Each arm of a spraying drone is a 30 mm tube, clamped at two places 44 mm apart between two hub plates. We need the lower half of that clamp, 2,400 a year, one part for both places. Measure from the tube's axis.

- The lower plate's inner face is 19 mm below.
- M3 screws, 18.5 mm either side, come up through the plate and end 11 mm below the axis.
- On the same lines, M3 screws come down through the upper half and end 9 mm below the axis.
- At the inner place a 4 mm stainless pin passes up through the plate into the tube's underside, on the centre line. It must stay put when the arm is lifted out.
- Full thrust presses the tube down with 1.4 kN at the inner clamp and lifts it with 1.5 kN at the outer one.
- The halves must grip before they touch each other.

At the outer clamp two screws share 1.5 kN, so each thread holds 0.75 kN. 6061-T6 takes that easily and resists the spray once anodised, so the saddle is milled from bar.

It is 44 mm wide, 10 mm thick along the tube and 18.7 mm high, with a half-round seat of 30 mm. That leaves 4 mm of metal under the tube. The top faces stop 0.3 mm short of the axis, so the clamp closes on the tube first.

Both screws on a side share one M3 thread, tapped right through. The upper screw engages 8.7 mm, the lower one 8 mm, and their ends stay 2 mm apart. The thread has 2 mm of metal to the seat and 2 mm to the outside.

The central hole is reamed to 3.98 mm, so the pin is a press fit and stays in the saddle. Every saddle has this hole, though only the inner ones get a pin, because one part is simpler to stock.

The model, in build123d:

```python
"""Root saddle."""

from build123d import *

PLATE_GAP = 38
PLATE_IN = PLATE_GAP / 2
CLAMP_W, CLAMP_T, CLAMP_HOLES, CLAMP_SLIT = 44, 10, 37, 0.6
ROOT_PIN_D = 4
TUBE_D = 30
M3 = 3.4
UP = (Align.CENTER, Align.CENTER, Align.MIN)
CUT = Mode.SUBTRACT


def barrel(d, start, end, mode=Mode.ADD):
    """A cylinder, or a hole, between two points."""
    way = Vector(end) - Vector(start)
    with Locations(Plane(start, z_dir=way)):
        Cylinder(d / 2, way.length, align=UP, mode=mode)


def half_clamp(bore, width, height, thick, pitch, hole=M3):
    """Half of a split clamp: the tube runs along z, the back lies at x = height."""
    with BuildPart() as half:
        with BuildSketch() as face:
            with Locations((CLAMP_SLIT / 2, 0)):
                Rectangle(height - CLAMP_SLIT / 2, width, align=(Align.MIN, Align.CENTER))
            fillet(face.vertices().group_by(Axis.X)[-1], 1)
            Circle(bore / 2, mode=CUT)
        extrude(amount=thick / 2, both=True)
        for y in (-pitch / 2, pitch / 2):
            barrel(hole, (0, y, 0), (height, y, 0), CUT)
    return half.part


with BuildPart() as saddle:
    add(half_clamp(TUBE_D, CLAMP_W, PLATE_IN, CLAMP_T, CLAMP_HOLES, 3))
    barrel(ROOT_PIN_D - 0.02, (0, 0, 0), (PLATE_IN, 0, 0), CUT)

result = saddle.part
```
